Needed 240 times a year, this spacer frame stands between a drone's motor plate and the clamps on its arm, and walls in the motor's electronics. With the motor's axis as datum and x outward, the plate it carries is 52 mm wide from x = -94 to 36 and ends in a 14 mm radius lobe centred at x = 36; M3 bolts pass at x = -81 and 27, 21 mm either side, each pulling with 280 N through 8 mm spacers on the far face. A speed controller, 26 mm wide, hangs from the plate between x = -70 and -9 and takes 9 mm of depth with its tie, and three leads up to 3.5 mm thick come up from the arm at x = 44, outdoors, at -10 to 40 °C.

The frame carries bolt load at four points; elsewhere it is only a guard. A thin wall with four bosses does this, printed flat in PA12 powder, since 240 a year would hardly repay a mould.

The wall follows the motor plate's outline, 1.8 mm thick. At 12 mm high it leaves 3 mm beyond the speed controller and its tie. Both faces are open, so the controller goes in with the plate and the leads come up freely. The lobe's inside reaches x = 48.2, which clears the leads at x = 44.

Each bolt has a 7.6 mm boss round a 3.4 mm hole, joined to the side wall by a web of the same width. The boss alone offers 36 mm², so 280 N presses it with under 8 MPa, low enough for nylon under lasting load.

The model, in CadQuery:

```python
"""Pod frame."""

import cadquery as cq

M3_CLEAR = 3.4
SIDES = (1, -1)
BOLT_SPREAD = 21
POD_INNER, POD_OUTER, POD_WIDTH, POD_CORNER, LOBE_R = -94, 36, 52, 5, 14
POD_FRAME, POD_WALL, POD_BOSS = 12, 1.8, 7.6
POD_CLAMPS = (-81, 27)
POD_BOLTS = [(x, s * BOLT_SPREAD) for x in POD_CLAMPS for s in SIDES]


def pod_block(inset=0):
    lobe = cq.Workplane("XY").center(POD_OUTER, 0).circle(LOBE_R - inset).extrude(POD_FRAME)
    return (
        cq.Workplane("XY")
        .center((POD_INNER + POD_OUTER) / 2, 0)
        .rect(POD_OUTER - POD_INNER - 2 * inset, POD_WIDTH - 2 * inset)
        .extrude(POD_FRAME)
        .union(lobe)
        .edges("|Z")
        .filter(lambda e: abs(e.Center().y) > 1)
        .fillet(POD_CORNER - inset)
    )


outside, inside = pod_block(), pod_block(POD_WALL)
frame = outside.cut(inside)

# a boss round each bolt, grown from the side wall
web = POD_WIDTH / 2 - BOLT_SPREAD - POD_WALL / 2
web_centres = [(x, s * (BOLT_SPREAD + web / 2)) for x in POD_CLAMPS for s in SIDES]
bosses = (
    cq.Workplane("XY")
    .pushPoints(POD_BOLTS)
    .circle(POD_BOSS / 2)
    .extrude(POD_FRAME)
    .union(cq.Workplane("XY").pushPoints(web_centres).rect(POD_BOSS, web).extrude(POD_FRAME))
)
bolt_holes = cq.Workplane("XY").pushPoints(POD_BOLTS).circle(M3_CLEAR / 2).extrude(POD_FRAME)

result = frame.union(bosses).cut(bolt_holes)
```
